We need the cross piece that closes the tail of a tracked robot's hull and keeps its two side walls square, even when one track pulls with 230 N and the other doesn't. The tail gets dragged over wet rubble.

Datum: the middle of its front face. The walls stand 119 mm to left and right. Each is held by two M4 screws, 7 mm behind the front face, at heights −18.25 and +17.75 mm, and placed by two 5 mm pins, a round one at −8.25 and one relieved to a diamond at +7.75, which reach 6 mm in.

Floor and lid gaskets press on it at heights −29.25 and +29.25 mm, from the front face to 9 mm behind it. Each panel has three M3 screws, 4 mm behind the front face, at the centre and 80 mm either side. The walls end up to 37.5 mm behind that face, 12.7 at the floor gasket. Five a year.

Five a year means milling from bar, and 6061 is strong enough for a piece this deep. I make it 21 mm deep, because depth is what keeps the walls square.

Two pockets, 100 × 40 mm and 18 mm deep, open toward the inside of the hull and leave a closed rear skin, 2.6 to 3 mm thick. Round them stay 9.25 mm rims at top and bottom, enough for M3 threads 6 mm deep that end blind. The ends are 16 mm thick and take M4 threads 11 mm deep. The pin holes go 8 mm in, which leaves 2 mm for chips and air under the pins.

The two long rear edges are rounded to 12 mm, so the tail slides off rubble. The rounding starts 9 mm behind the front face, just where the gaskets end. The front face has a 0.5 mm chamfer all round.

The model, in CadQuery:

```python
"""Rear bulkhead."""

import cadquery as cq

THREAD_PITCH = {2.5: 0.45, 3: 0.5, 4: 0.7, 5: 0.8, 6: 1, 8: 1.25, 10: 1, 12: 1, 16: 1, 20: 1, 22: 1}  # fine from M10
DOWEL_D = 5
DOWEL_L = 12
CHIP_ROOM = 1
LEAD = 0.5
HALF = 130
WALL_T = 11
INNER = HALF - WALL_T
SKIN_TAP = 6
FLOOR_T, LID_T = 3, 1.5
GASKET_GAP = 2
BELLY, DECK = -8, 59
FLOOR_TOP, LID_UNDER = BELLY + FLOOR_T, DECK - LID_T
RIM_LOW, RIM_HIGH = FLOOR_TOP + GASKET_GAP, LID_UNDER - GASKET_GAP
RIM_MID, RIM_SPAN = (RIM_LOW + RIM_HIGH) / 2, RIM_HIGH - RIM_LOW
MID_BULKHEAD = (455, 471)
REAR_BULKHEAD = (585, 606)
TAIL_R = 12
SEAM_X = sum(MID_BULKHEAD) / 2
BULKHEAD_SCREW_X, BULKHEAD_SCREW_Z, BULKHEAD_DOWEL_Z = (0, SEAM_X, 592), (8, 44), (18, 34)
END_SCREW_Y = (-80, 0, 80)
END_SCREW_X = {"nose": 0, "ahead": SEAM_X - 4, "behind": SEAM_X + 4, "tail": 589}


def drill(face, points, d, depth):
    return face.pushPoints(points).circle(d / 2).extrude(-depth)


def tap(face, points, d, depth):
    """A blind tapped hole, with its core two pitches deeper."""
    core = drill(face, points, d - THREAD_PITCH[d], depth + 2 * THREAD_PITCH[d])
    return drill(face, points, d, depth).union(core)


def bulkhead_screws(body, span, screw_x, end):
    """Tapped and dowel holes of a bulkhead, which is drawn with x across the hull, y up from its middle and z rearward from its front face."""
    side = cq.Workplane("YZ", origin=(INNER, 0, 0))
    screws = tap(side, [(z - RIM_MID, screw_x - span[0]) for z in BULKHEAD_SCREW_Z], 4, 11)
    dowels = drill(side, [(z - RIM_MID, screw_x - span[0]) for z in BULKHEAD_DOWEL_Z], DOWEL_D, DOWEL_L / 2 + 2 * CHIP_ROOM)
    for holes in (screws, dowels):
        body = body.cut(holes).cut(holes.mirror("YZ"))

    top = cq.Workplane("ZX", origin=(0, RIM_SPAN / 2, 0))
    holes = tap(top, [(END_SCREW_X[end] - span[0], y) for y in END_SCREW_Y], 3, SKIN_TAP)
    return body.cut(holes).cut(holes.mirror("XZ"))


thick = REAR_BULKHEAD[1] - REAR_BULKHEAD[0]
pockets = (
    cq.Workplane("XY")
    .pushPoints([(-53, 0), (53, 0)])
    .rect(100, 40)
    .extrude(thick - 3)
    .edges("|Z")
    .fillet(7)
)
bulkhead = (
    cq.Workplane("XY")
    .box(2 * INNER, RIM_SPAN, thick, centered=(True, True, False))
    .faces(">Z")
    .edges("|X")
    .fillet(TAIL_R)
    .faces("<Z")
    .edges()
    .chamfer(LEAD)
    .cut(pockets)
)

result = bulkhead_screws(bulkhead, REAR_BULKHEAD, BULKHEAD_SCREW_X[2], "tail")
```
